At the front of a sliding boom section, a cheek on each side holds the pin of the push actuator and the pin of a chain sheave. This is the left cheek. From the actuator pin's axis, the sheave pin lies 14 mm forward and 67.5 mm up; both pins are 25 mm. The section's flat side wall starts 98 mm up and ends at a seam 151 mm up, and its front end is 46 mm forward. The guide that the section slides out of ends 16 mm behind the datum and serves as the closed stop. An M8 screw that limits the next section needs a thread 18 mm forward and 126 mm up, since the wall there is thin. Each cheek takes 16 kN forward at the lower pin and about as much backward at the upper. 60 a year.

The two pins pull in opposite directions, so the cheek bends between them: 16 kN x 67.5 mm = 1.08 kN m at the upper hole. The plate is about 70 mm wide there. In 12 mm S355, less the 25 mm hole, that gives about 120 MPa. Pressure in the pin holes is 16,000 / (25 x 12) = 53 MPa.

The outline follows the load. A 23 mm radius round the actuator pin leaves 10.5 mm of metal, and a 36 mm radius widens the plate at the sheave pin. Above, it runs up the side wall and stops 5 mm short of the seam, which stays free for its own weld.

From 20 mm above the actuator pin, the rear edge is straight and stands 16 mm behind it, so that it meets the guide's end when the boom closes. The round end below reaches 23 mm back and passes under the guide, whose underside lies 63 mm above the pin. The 12 mm thickness also gives the M8 stop screw a full thread. The plate is laser cut, drilled in a jig for the pin holes and coated with the boom.

CAD program (FreeCAD, mm):

```python
"""Left nose. x runs forward along the boom and z up, both from the boom's pivot pin; the actuator pin's axis lies at x = 1122, z = -252.
The plate's mid-plane is y = 0."""

import math
import FreeCAD as App
import Part
from FreeCAD import Vector

BIG_PIN = 25
LUG_R = 24
OUTER = dict(rear=-138, front=1106, width=110, depth=160)
MIDDLE = dict(rear=-122, front=1168, width=90, depth=130)
STOP_AT = (1140, -126)
FRONT_SHEAVE = (1136, -184.5, 56)
NOSE_T, NOSE_TOP = 12, -106
PUSH_Z = -252
PUSH_HEAD_X = 1122


def heading(p, q):
    """Direction of the outline's tangent from p to q, each (x, z, r); r = 0 is a sharp corner."""
    dx, dz = q[0] - p[0], q[1] - p[1]
    return math.atan2(dz, dx) - math.asin((q[2] - p[2]) / math.hypot(dx, dz))


def rim(eye, way):
    """Point of the eye's rim where the outline runs in the direction way."""
    x, z, r = eye
    return Vector(x + r * math.sin(way), NOSE_T / 2, z - r * math.cos(way))


def hole(d, x, z):
    return Part.makeCylinder(d / 2, NOSE_T + 2, Vector(x, -NOSE_T / 2 - 1, z), Vector(0, 1, 0))


back, front = OUTER["front"], MIDDLE["front"]
rear_corner = (back, PUSH_Z + 20, 0)
push_eye = (PUSH_HEAD_X, PUSH_Z, LUG_R - 1)
front_eye = (PUSH_HEAD_X + 18, -192, 36)
front_corner = (front, -145, 0)

# Headings of the three tangents, from the rear corner round both eyes to the front corner
h1 = heading(rear_corner, push_eye)
h2 = heading(push_eye, front_eye)
h3 = heading(front_eye, front_corner)

push_arc = [rim(push_eye, h) for h in (h1, (h1 + h2) / 2, h2)]
front_arc = [rim(front_eye, h) for h in (h2, (h2 + h3) / 2, h3)]

outline = Part.Wire([
    Part.Arc(*push_arc).toShape(),
    Part.makeLine(push_arc[-1], front_arc[0]),
    Part.Arc(*front_arc).toShape(),
    *Part.makePolygon([
        front_arc[-1],
        Vector(front, NOSE_T / 2, -145),
        Vector(front, NOSE_T / 2, NOSE_TOP),
        Vector(back, NOSE_T / 2, NOSE_TOP),
        Vector(back, NOSE_T / 2, PUSH_Z + 20),
        push_arc[0],
    ]).Edges,
])

cheek = Part.Face(outline).extrude(Vector(0, -NOSE_T, 0))
cheek = cheek.cut([
    hole(BIG_PIN, PUSH_HEAD_X, PUSH_Z),
    hole(BIG_PIN, *FRONT_SHEAVE[:2]),
    hole(8, *STOP_AT),
])

result = cheek
Part.show(result)
```
